Opposite its drive, a robot's wrist turns on this short hollow axle, which also lets two 3 mm motor leads and their plastic sleeve into the wrist. Measured inward from the outer face of the forearm's cheek, it sits in a 33 mm bore through a cheek 14 mm thick, with four M3 threads on a 42 mm circle, and carries a 20 × 32 × 7 ball bearing that lies from 16.5 to 23.5 mm in the wrist housing and is pushed outward by a 90 N spring. A stop pin's head, sunk in the cheek and reaching 24 mm from the axis, has to be shut in as well; hitting that stop can load the bearing with about 520 N, the wrist swings ±90° indoors, and the yearly need is 600.

The stub places a bearing from a cheek it is bolted to, so pilot and journal must be concentric. Both are turned on one piece of C45.

The leads decide the bore: 15 mm leaves room for two 3 mm leads and a sleeve. With a 20 mm journal the wall is 2.5 mm. The 520 N acts about 7 mm beyond the pilot and bends the tube with only about 4 MPa, so strength sets nothing here.

The pilot is 32.98 mm across and 13 mm long, just within the cheek. From there a 23 mm collar runs to 16.5 mm and takes the spring's push on the bearing's inner ring alone.

The flange is 50 mm across and 3 mm thick. Its 25 mm radius covers the pin's head, so the pin needs no screw of its own. The bore opens at 45° through the flange, which gives the sleeve a seat and the leads an easy way in.

The part in CadQuery (millimetres):

```python
"""Wrist idle stub. z = 0 is the outer face of the cheek, and z points outward, so what lies further in has a negative z."""

import cadquery as cq

LEAD_IN = 0.5
FIT = 0.02
CLEARANCE = {2.5: 2.9, 3: 3.4, 4: 4.5, 5: 5.5, 6: 6.6, 8: 9}
# bearing 6804
BEARING_BORE, BEARING_OUTER, BEARING_WIDTH = 20, 32, 7
BEARING_GRIP = 0.01  # grip: the middle of the journal's k6 band
# wrist idler
FLANGE, PCD, PILOT, REACH, BORE = 50, 42, 13, 16.5, 15
STUB_FLANGE = 3

journal, collar, pilot = (BEARING_BORE + BEARING_GRIP) / 2, BEARING_BORE / 2 + 1.5, (BEARING_OUTER + 1 - FIT) / 2
end, bore, rim = -REACH - BEARING_WIDTH, BORE / 2, FLANGE / 2

outside = [
    (journal - LEAD_IN, end),
    (journal, end + LEAD_IN),
    (journal, -REACH),
    (collar, -REACH),
    (collar, -PILOT),
    (pilot - LEAD_IN, -PILOT),
    (pilot, LEAD_IN - PILOT),
    (pilot, 0),
    (rim, 0),
    (rim, STUB_FLANGE),
]
inside = [
    (bore + LEAD_IN, end),
    (bore, end + LEAD_IN),
    (bore, 0),
    (bore + STUB_FLANGE, STUB_FLANGE),
]

stub = (
    cq.Workplane("XZ")
    .polyline(outside + inside[::-1])
    .close()
    .revolve(360, (0, 0, 0), (0, 1, 0))
)
stub_holes = (
    cq.Workplane("XY")
    .polarArray(PCD / 2, 45, 360, 4)
    .circle(CLEARANCE[3] / 2)
    .extrude(STUB_FLANGE)
)

result = stub.cut(stub_holes)
```
